- Upright bar in the screen frame above a machine's front opening.
- Datum: the top of the lower rail. The upper rail's underside is 1300 mm above it. Both rails are 60 mm deep front to back; the bar is welded between them, in the middle of that depth.
- In front, 10 mm plastic screens meet on the bar. One edge of a screen hangs on a bar's screws and reaches 9 mm past them; its other edge laps the next bar by 8 mm.
- A 3 mm cover strip clamps them, with M5 screws on the middle line at 80, 460, 840 and 1220 mm up.
- Screens weigh up to about 4 kg each. Someone may push on the bar with 300 N.
- Indoors, painted.
- 72 a year.

Stock square tube is enough here: 40 x 40 x 5 mm in S235, sawn to 1300 mm. A 300 N push at mid-height gives 300 x 1300 / 4 / 6,140 mm³ = 16 MPa and bends the bar 0.53 mm.

The wall thickness comes from the screws. Four M5 threads are cut straight into the front wall, at ±190 and ±570 mm from the middle. In 5 mm an M5 thread gets six turns, so no rivet nuts are needed in a tube that can't be reached from inside once it is welded.

The tube's corners are rounded to 10 mm, so its 40 mm face is flat for only 10 mm on each side of the screws. That takes the hung screen, which reaches 9 mm past them. The next one's 8 mm lap starts 12 mm out, over the rounding, where the steel lies 10 - √(10² - 2²) = 0.2 mm further back. Pushed from the front, that edge moves back 0.2 mm and bears on the rounded corner, not on a flat; the strip holds it from the other side. Both ends are cut square, and either end can go up.

The part in FreeCAD (millimetres):

```python
"""Mullion."""

import FreeCAD as App
import Part
from FreeCAD import Vector

BACK = Vector(0, 1, 0)


def row(count, pitch):
    return [(i - (count - 1) / 2) * pitch for i in range(count)]


DOOR_Z0 = 20
DOOR_H = 1780
POST_H = 3200
BAR = 40
BAR_WALL = 5
HEADER_Z = DOOR_Z0 + DOOR_H + DOOR_Z0
MULLION_L = POST_H - HEADER_Z - 2 * BAR
STRIP_SCREWS = row(4, 380)


def rounded_bar(w, h, radius, length):
    """A bar along z with rounded upright edges."""
    bar = Part.makeBox(w, h, length, Vector(-w / 2, -h / 2, 0))
    upright = [e for e in bar.Edges if abs(e.CenterOfMass.z - length / 2) < 1e-6]
    return bar.makeFillet(radius, upright)


def hollow_section(w, h, wall, length):
    """A sawn box section that stands on the XY plane."""
    outside = rounded_bar(w, h, 2 * wall, length)
    inside = rounded_bar(w - 2 * wall, h - 2 * wall, wall, length)
    return outside.cut(inside)


part = hollow_section(BAR, BAR, BAR_WALL, MULLION_L)

# Screw holes through the front wall only, ending in the hollow
holes = [
    Part.makeCylinder(5 / 2, BAR / 2, Vector(0, -BAR / 2, MULLION_L / 2 + z), BACK)
    for z in STRIP_SCREWS
]

result = part.cut(holes)
Part.show(result)
```
